Behind a robot's sliding front bumper, two return springs and two switches need a fixed support under the bottom plate. Taking the bumper's rear face at rest, on the robot's centre line at the plate's underside, as datum, the bumper's mid-height is 15 mm down and it moves back 8 mm; the springs sit 36 mm to each side, need 22 mm between bumper and support, and push with 13 N each at full stroke; the M8 switches sit 14 mm to each side, with plunger tips 24 mm ahead of their shoulders; and the plate has M4 threads 40 mm back and 30 mm to each side. Nothing may hang lower than 44 mm below the plate, the floor is often damp with disinfectant, and the yearly need is 300.

An angle does the job: one leg under the plate, one hanging behind the bumper. I laser-cut it from 2 mm steel, bend it once and zinc plate it against the damp.

The thickness settles both distances. The leg's front face lies 22 mm behind the bumper for the springs, and its rear face 24 mm behind for the switch shoulders, so all four items share one flat wall without packing.

The leg is 92 mm wide, 10 mm past each spring's axis, and ends 26 mm below the plate. It has 8.2 mm holes for the switches and 4 mm holes for pressed-in studs that keep the springs in place. Two springs at full stroke give 26 N × 15 mm = 0.4 N m, or about 6 MPa in the bend, so strength is no concern. Two 4.5 mm holes take the M4 screws.

The model, in build123d:

```python
"""Bumper bracket, drawn where it sits in the robot: x runs rearward, z up from the floor, and the brief's datum is at (-190, 0, 68)."""

from functools import cache
from build123d import *

CARRIER_Z = 48
CARRIER_T = 10
BRACKET_X = -168
BUMPER_SPRING_Y = 36
BUMPER_SWITCH_Y = 14
BRACKET_SCREWS = [(-150, s * 30) for s in (-1, 1)]
PLATE_Z = 68
BRACKET_T = 2
CLEAR = {3: 3.4, 4: 4.5, 5: 5.5, 6: 6.6}


def flange(at, out, up, width, leg, t):
    """A leg bent off a plate's edge at an inner radius of one thickness; at lies on the face toward which it rises."""
    with BuildPart() as part:
        with BuildSketch(Plane(at, out, Vector(out).cross(Vector(up)))):
            with BuildLine():
                inner = CenterArc((0, t), t, -90, 90)
                outer = CenterArc((0, t), 2 * t, -90, 90)
                Polyline(inner @ 1, (t, leg), (2 * t, leg), outer @ 1)
                Line(inner @ 0, outer @ 0)
            make_face()
        extrude(amount=width / 2, both=True)
    return part.part


def pattern(*groups):
    """A sketch of round holes, from (diameter, places) pairs."""
    with BuildSketch() as holes:
        for d, places in groups:
            with Locations(*[tuple(p[:2]) for p in places]):
                Circle(d / 2)
    return holes.sketch


BUMPER_Z = CARRIER_Z + CARRIER_T / 2


@cache
def make_bumper_bracket():
    t, width = BRACKET_T, 2 * BUMPER_SPRING_Y + 20
    with BuildPart() as bracket:
        with BuildSketch(Plane.XY.offset(PLATE_Z - t)):
            with Locations((BRACKET_X + 2 * t, 0)):
                Rectangle(24, width, align=(Align.MIN, Align.CENTER))
            add(pattern((CLEAR[4], BRACKET_SCREWS)), mode=Mode.SUBTRACT)
        extrude(amount=t)
        add(flange((BRACKET_X + 2 * t, 0, PLATE_Z - t), (-1, 0, 0), (0, 0, -1), width, 24, t))
        with BuildSketch(Plane.YZ.offset(BRACKET_X)):
            add(pattern((8.2, [(s * BUMPER_SWITCH_Y, BUMPER_Z) for s in (-1, 1)]), (4, [(s * BUMPER_SPRING_Y, BUMPER_Z) for s in (-1, 1)])))
        extrude(amount=t, mode=Mode.SUBTRACT)
    return bracket.part


result = make_bumper_bracket()
```
